- Closes the free end of a robot vacuum's brush roller and carries its bearing pin.
- Datum: end face of the roller's tube, outward positive.
- Tube: 22 mm outside, 20 mm bore.
- A 27 mm rubber sleeve ends flush with the tube. Its three grooves, open at the end, hold bristle strips that must not creep out.
- Bearing pin: 3 mm, from -6 to +6 on the axis.
- Bearing: its inner ring, 4.3 mm across, starts at +3. The outer ring stands still in a cap that starts at the same plane and is 14.1 mm square, 18.3 mm across its rounded corners.
- The roller turns at 1,050 rpm. This end takes up to 20 N sideways and no drive torque.
- Dust and hair; 100,000 a year.

With no torque to pass on, this end needs only a true seat for the pin and a good fit in the tube. ABS is strong enough if it grips the pin over enough of its length, bonds well, and comes from the mould finished.

A spigot of 19.85 mm goes 9 mm into the tube and is bonded there. It is cored out by a ring-shaped pocket between 7 and 16.4 mm, and the hub within the pocket ends at -8. This leaves 2 mm of ABS round the pin's bore and behind it, as in the flange. A hub of 10.4 mm that ran to the spigot's end would leave 3.7 mm round the bore and 3 mm behind it; such a lump sinks and pulls the bore out of true. The 28 mm flange is 2 mm thick. It is wider than the sleeve, so it closes the three grooves and keeps the bristle strips in.

On the flange stands a 4.2 mm boss, 1 mm high. It touches the bearing's inner ring only and holds the flange 1 mm off the standing cap. If this gap lay open, hair could enter it and wind onto the boss, right beside the bearing. So the flange has a collar round the cap, 20 mm inside and 23 mm outside, from +2 to +4.5. It overlaps the cap by 1.5 mm and clears its corners by 0.85 mm. The pin's bore is 2.96 mm and straight from -6 to +2, where it grips. Through the boss it opens to 3.2 mm as a lead-in.

The grip needs this length. A bore that is straight for its deepest 3 mm only, and then widens by 1° a side, would grip over about 4.1 mm, and the 20 N act at +4.5, some 8.4 mm from the middle of that. They would press the ABS with up to 22 MPa, on alternate sides at every turn, where it lasts at about 10 to 15 MPa; the pin would work loose. With 8 mm of grip, whose middle lies 6.5 mm from the load, the pressure is 20 / (3 × 8) + 6 × 20 × 6.5 / (3 × 8²) = 4.9 MPa.

The model, in FreeCAD:

```python
"""Idle plug."""

import math
import FreeCAD as App
import Part
from FreeCAD import Vector

DRAFT = 0.6
CORE_D = 22
CORE_WALL = 1
SLEEVE_D = 27


def prism(d, start, end, draft=DRAFT, bore=0):
    """The disc at its full size at start, drawn along Z to end and narrowing by the draft."""
    height = abs(end - start)
    base = Vector(0, 0, start)
    way = Vector(0, 0, math.copysign(1, end - start))
    if not draft:
        body = Part.makeCylinder(d / 2, height, base, way)
        if bore:
            body = body.cut(Part.makeCylinder(bore / 2, height, base, way))
        return body
    inset = height * math.tan(math.radians(draft))
    body = Part.makeCone(d / 2, d / 2 - inset, height, base, way)
    if bore:
        body = body.cut(Part.makeCone(bore / 2, bore / 2 + inset, height, base, way))
    return body


def hole(d, start, end):
    """Pin holes, seats and openings in thin walls: no draft."""
    return prism(d, start, end, 0)


def block(d, start, end):
    return prism(d, start, end, 0)


def roller_plug(hub=10.4):
    """An end of the roller: the flange lies on z = 0, the spigot is bonded in the tube."""
    bore = CORE_D - 2 * CORE_WALL
    body = block(SLEEVE_D + 1, 0, 2)
    body = body.fuse(prism(bore - 0.15, 0, -9))
    return body.cut(prism(bore - 3.6, -9, 0, bore=hub))


plug = roller_plug(hub=7)
plug = plug.cut(hole(8, -9, -8))  # the hub ends 2 behind the pin
plug = plug.fuse(prism(23, 2, 4.5, bore=20))  # collar round the cap, against hair
plug = plug.fuse(block(4.2, 2, 3))
plug = plug.cut(hole(2.96, -6, 3))  # grips the pin up to the boss
plug = plug.cut(prism(3.2, 3, 2, 7))  # lead-in through the boss

result = plug.removeSplitter()
Part.show(result)
```
